Each axle of a small rail vehicle runs in two cast pillow blocks that hang under the frame. A piece is needed between each block and the frame beam.
- Above: the flat underside of a steel beam, 30 mm wide with a 2 mm wall, too thin to hold a bolt. It has a 13 mm hole over each bolt, as room for the bolt's tip.
- Below: the block's foot, 127 x 38 mm. It takes two M10 bolts 95 mm apart, in slots that let it slide a little lengthwise.
- The block's centre lies 4 mm inboard of the beam's.
- The two blocks of an axle must line up square to the beams without measuring, and again after a bearing change.
- Loads: 600 N upward, and up to 900 N of chain pull along the foot.
- Quantity: 200 a year, in a damp house.

What the thin beam lacks is thread, so the pad supplies it: S235 plate 10 mm thick, tapped M10 right through. That gives one bolt diameter of engagement. Mild steel welds straight to the beam.

The pad is as wide as the block's foot, 38 mm. With the 4 mm offset its outer edge comes flush with the beam and the inner edge stands out 8 mm, a ledge for the weld.

Squareness comes from a third hole, 6 mm, for a spring pin 66.5 mm from the centre. That is half the foot's 127 mm plus the pin's radius, so the block is pushed against the pin and then bolted. The pins stand only as true as the pads, so a jig holds both pads of an axle by these holes while they are welded on. The pad is 150 mm long to leave 5.5 mm of metal beyond the pin hole. The pin only locates; friction under two M10 bolts carries the chain pull. The outline is laser-cut, and the holes are drilled and tapped.

The model, in build123d:

```python
"""Bearing pad."""

from functools import cache
from build123d import *

BLOCK_BOLTS = 95
BLOCK_L = 127
BLOCK_W = 38
BLOCK_STOP = (6, 18)  # each block is pushed against a pin, which squares the axle
PAD_T, PAD_L = 10, 150
PITCH = {2.5: 0.45, 3: 0.5, 4: 0.7, 5: 0.8, 6: 1, 8: 1.25, 10: 1.5}
TAP_DRILL = {2.5: 2.05, 3: 2.5, 4: 3.3, 5: 4.2, 6: 5, 8: 6.8, 10: 8.5}
DOWN = (0, 0, -1)
HANGING = (Align.CENTER, Align.CENTER, Align.MAX)
CUT = Mode.SUBTRACT
BOTH = (-1, 1)


def facing(at, way, across=None):
    """A place whose z points the given way."""
    return Plane(origin=at, z_dir=way, x_dir=across).location


def slab(w, l, z0, z1, at=((0, 0),), r=0, mode=Mode.ADD):
    with BuildSketch(Plane.XY.offset(z0)) as outline:
        with Locations(*at):
            RectangleRounded(w, l, r) if r else Rectangle(w, l)
    extrude(outline.sketch, z1 - z0, mode=mode)


def drilled(at, along, d, depth, **more):
    return {"at": tuple(at), "along": tuple(along), "d": d, "depth": depth, **more}


def tapped(at, along, size, depth):
    return drilled(at, along, TAP_DRILL[size], round(depth + 3 * PITCH[size], 1), tap=size, tap_depth=depth)


def drill(holes):
    """Cuts the listed holes, those of one size at once."""
    sizes = {}
    for hole in holes:
        sizes.setdefault((hole.get("ream", hole["d"]), *[hole.get(k, 0) for k in ("depth", "tap", "tap_depth", "countersink")]), []).append(facing(hole["at"], -Vector(hole["along"])))
    for (d, depth, tap, tap_depth, sink), places in sizes.items():
        with Locations(*places):
            Cylinder(d / 2, depth, align=HANGING, mode=CUT)
            if tap:
                Cylinder(tap / 2, tap_depth, align=HANGING, mode=CUT)
            if sink:
                Cone(0, sink / 2, sink / 2, align=HANGING, mode=CUT)


PAD_HOLES = [tapped((0, s * BLOCK_BOLTS / 2, PAD_T), DOWN, 10, PAD_T + 3) for s in BOTH]
PAD_HOLES += [drilled((0, (BLOCK_L + BLOCK_STOP[0]) / 2, PAD_T), DOWN, BLOCK_STOP[0], PAD_T + 3)]


@cache
def make_bearing_pad():
    with BuildPart() as pad:
        slab(BLOCK_W, PAD_L, 0, PAD_T, r=4)
        drill(PAD_HOLES)
    return pad.part


result = make_bearing_pad()
```
